A robot gearbox's motor turns this cam, which shapes a thin ball bearing (35.56 mm bore, 8 mm wide, inner ring 1.3 mm thick, 0.02 mm radial play) into an oval, 0.28 mm out on one axis and 0.28 mm in on the other. Zero is the bearing's end face toward the motor: the 8 mm shaft with its 3 mm key comes from that side and ends at 12.5 mm, the bearing's loose cage (39.7 mm inside, 44.9 mm outside) ends at 7.7 mm, and slowly turning screw heads begin at 18 mm. The cam sees 2.8 N m at worst and 165 N of thrust either way, runs in grease at 2,000 r/min, must come off the shaft when a motor is changed, and is needed 2,000 times a year.

Loads are light, so C45 turned from bar will do; shape and running truth matter more. The oval is milled and the bore finished in one clamping, which keeps them on one axis.

The oval is 36.135 by 35.015 mm: the bearing's bore, plus and minus 0.56 mm, with 0.015 mm of grip. The thin inner ring passes nearly all of the grip to the balls, so more would use up the 0.02 mm of play.

A lip of 41.5 mm diameter, 0.8 mm thick, stops the inner ring and keeps the cage in. Behind it a 16 mm hub takes two M3 set screws at 11 mm, so the shaft reaches 1.5 mm past their axis. They sit 90° apart, across from the keyway, and hold about 750 N by estimate. The hub ends at 14.8 mm, 3.2 mm short of the screw heads. Four M2.5 threads are for pulling the cam off.

The part in build123d (millimetres):

```python
"""Cam. The brief's zero, the bearing's end face toward the motor, lies at z = -3 here; +Z points away from the motor."""

import math
from build123d import *

EDGE = 0.3  # usual edge break
MOUTH = 0.2  # countersink of drilled and tapped holes, a side
WAVE = 0.28  # on the radius: the cam pushes the bearing out so far on its long axis, and draws it in on the short one
FLEX_BORE_D = 35.56
FLEX_W = 8
CAM_Z, CAM_PRESS = -3, 0.015  # the cam's flat face, toward the motor; its grip in the inner ring: an m5 seat, paired by gauge with its bearing so that the balls stay free
LIP_D, LIP_T = 41.5, 0.8  # stops the inner ring and keeps the cage in
HUB_D, HUB_H = 16, 6
LIP_Z, HUB_Z = CAM_Z + FLEX_W, CAM_Z + FLEX_W + LIP_T
SHAFT_D, KEY_W, KEYWAY_R = 8, 3, 5.5  # H7 bore and JS9 keyway for an 8 mm motor shaft with a DIN 6885 key 3 x 3
PULLER_PCD, PULLER_N, PULLER_THREAD, PULLER_ANGLE = 25, 4, 2.5, 10
SET_D = 3
SET_ANGLES = (135, 225)
SET_Z = HUB_Z + 2.2  # a 4 mm bit passes over the lip, and the shaft still reaches them
UP = (Align.CENTER, Align.CENTER, Align.MIN)


def polar(pcd, angle):
    return pcd / 2 * math.cos(math.radians(angle)), pcd / 2 * math.sin(math.radians(angle))


def spaced(count, start=0):
    return [start + 360 * k / count for k in range(count)]


PULLER_HOLES = PULLER_PCD, spaced(PULLER_N, PULLER_ANGLE)


def at(pattern, z, flipped=False):
    """The places of a hole pattern at height z; flipped ones look toward the motor."""
    return [Location((*polar(pattern[0], a), z), (180 * flipped, 0, 0)) for a in pattern[1]]


def sunk_hole(d, depth=None):
    CounterSinkHole(d / 2, d / 2 + MOUTH, depth, 90)


def oval(d, z):
    """A circle of diameter d as the cam shapes it, with its long axis along X."""
    with BuildSketch(Plane.XY.offset(z)) as shape:
        Ellipse(d / 2 + WAVE, d / 2 - WAVE)
    return shape.sketch


def radial(angle):
    """A place on the axis at the set screws' height, looking outward."""
    return Location((0, 0, SET_Z), (0, 0, angle)) * Rot(Y=90)


with BuildPart() as cam:
    extrude(oval(FLEX_BORE_D + CAM_PRESS, CAM_Z), FLEX_W)
    chamfer(cam.edges().sort_by(Axis.Z)[0], EDGE)
    with Locations((0, 0, LIP_Z)):
        Cylinder(LIP_D / 2, LIP_T, align=UP)
    chamfer(cam.edges().sort_by(Axis.Z)[-1], EDGE)
    with Locations((0, 0, HUB_Z)):
        Cylinder(HUB_D / 2, HUB_H, align=UP)
    chamfer(cam.edges().sort_by(Axis.Z)[-1], EDGE)
    with Locations(Location((0, 0, CAM_Z), (180, 0, 0)), (0, 0, HUB_Z + HUB_H)):
        CounterSinkHole(SHAFT_D / 2, SHAFT_D / 2 + EDGE, counter_sink_angle=90)
    with BuildSketch(Plane.XY.offset(CAM_Z)):
        Rectangle(KEYWAY_R, KEY_W, align=(Align.MIN, Align.CENTER))
    extrude(amount=HUB_Z + HUB_H - CAM_Z, mode=Mode.SUBTRACT)
    with Locations(*at(PULLER_HOLES, CAM_Z, True)):
        sunk_hole(PULLER_THREAD)
    with Locations(*map(radial, SET_ANGLES)):
        Cylinder(SET_D / 2, HUB_D / 2, align=UP, mode=Mode.SUBTRACT)

result = cam.part
```
